Two of these bars, side by side, form the swinging blade of a 630 A outdoor switch, so each carries 315 A; 6,000 are needed a year. Distances run from the hinge, a 10 mm shank. Fixed copper edges 6 mm wide press on the inner face at 41 and 262 mm, and each springs the bar out by 0.2 mm. Riveted or sliding 5 mm pin ends pass through at 110, 197, 213 and 246 mm, a 5 mm stop pin at 29 mm and a 10 mm bolt at 284 mm. In the shut position a plate lies 16 mm below the line of these holes. Faults draw the two bars together with about 700 N, and the density must stay under 3.5 A/mm².

At 3.5 A/mm² each bar needs 90 mm² at its weakest section. I use ETP copper 3 mm thick, formed into a shallow channel 30 mm wide with lips 10 mm high. It has 122 mm², and 122 − 5.2 × 3 = 106 mm² at the pin holes: 3.0 A/mm².

The lips make it about five times as stiff as a flat bar of the same width and section, so fault forces bow it less. They point outward, which leaves the inner face flat for the contacts. Half the width is 15 mm, 1 mm clear of the plate.

The bar is 314 mm long, from 14 mm behind the hinge to 300 mm. One progressive die pierces, forms and cuts it off, so every hole is in the same place on both bars. The end holes are 10.2 mm and the pin holes 5.2 mm; the stop pin's is 5.8 mm, so the bar can slide on it. A spare 5.8 mm hole at 16.5 mm stays empty. Silver plating keeps contact resistance low.

CAD program (FreeCAD, mm):

```python
"""Blade bar. Along y from the hinge; the contact face lies on z = 0."""

import FreeCAD as App
import Part
from FreeCAD import Vector

PIVOT_HOLE = 10.2
BAR_W, BAR_T, BAR_LIP, BAR_R, BAR_CORNER = 30, 3, 10, 2.4, 4  # two bars: 244 mm2, 2.6 A/mm2
BAR_HEEL, BAR_TIP = 14, 300
SPARE_AT, STOP_AT, SPACER_AT, RING_AT, LIMIT_AT, LATCH_AT, TIP_BOLT_AT = 16.5, 29, 110, 197, 213, 246, 284
STOP_HOLE = 5.8
TAIL_HOLE = 5.2


def edges_along(shape, axis, z):
    """The edges of a shape that run along an axis at height z."""
    return [
        e for e in shape.Edges
        if abs(e.CenterOfMass.z - z) < 1e-4 and abs(e.tangentAt(e.FirstParameter).dot(axis)) > 0.999
    ]


def mirrored(half):
    """The corners of one half, and their mirror images."""
    return half + [(-x, z) for x, z in reversed(half)]


def channel(width, height, t, r, start, end):
    """A bent U from y = start to y = end."""
    corners = mirrored([(width / 2, 0), (width / 2, height), (width / 2 - t, height), (width / 2 - t, t)])
    points = [Vector(x, start, z) for x, z in corners]
    solid = Part.Face(Part.makePolygon(points + points[:1])).extrude(Vector(0, end - start, 0))
    solid = solid.makeFillet(r + t, edges_along(solid, Vector(0, 1, 0), 0))
    return solid.makeFillet(r, edges_along(solid, Vector(0, 1, 0), t))


BAR_HOLES = {0: PIVOT_HOLE, SPARE_AT: STOP_HOLE, STOP_AT: STOP_HOLE, **dict.fromkeys((SPACER_AT, RING_AT, LIMIT_AT, LATCH_AT), TAIL_HOLE), TIP_BOLT_AT: PIVOT_HOLE}

bar = channel(BAR_W, BAR_LIP, BAR_T, BAR_R, -BAR_HEEL, BAR_TIP)
bar = bar.makeFillet(BAR_CORNER, edges_along(bar, Vector(1, 0, 0), BAR_LIP))
for station, d in BAR_HOLES.items():
    bar = bar.cut(Part.makeCylinder(d / 2, BAR_T + 2, Vector(0, station, -1)))

result = bar
Part.show(result)
```
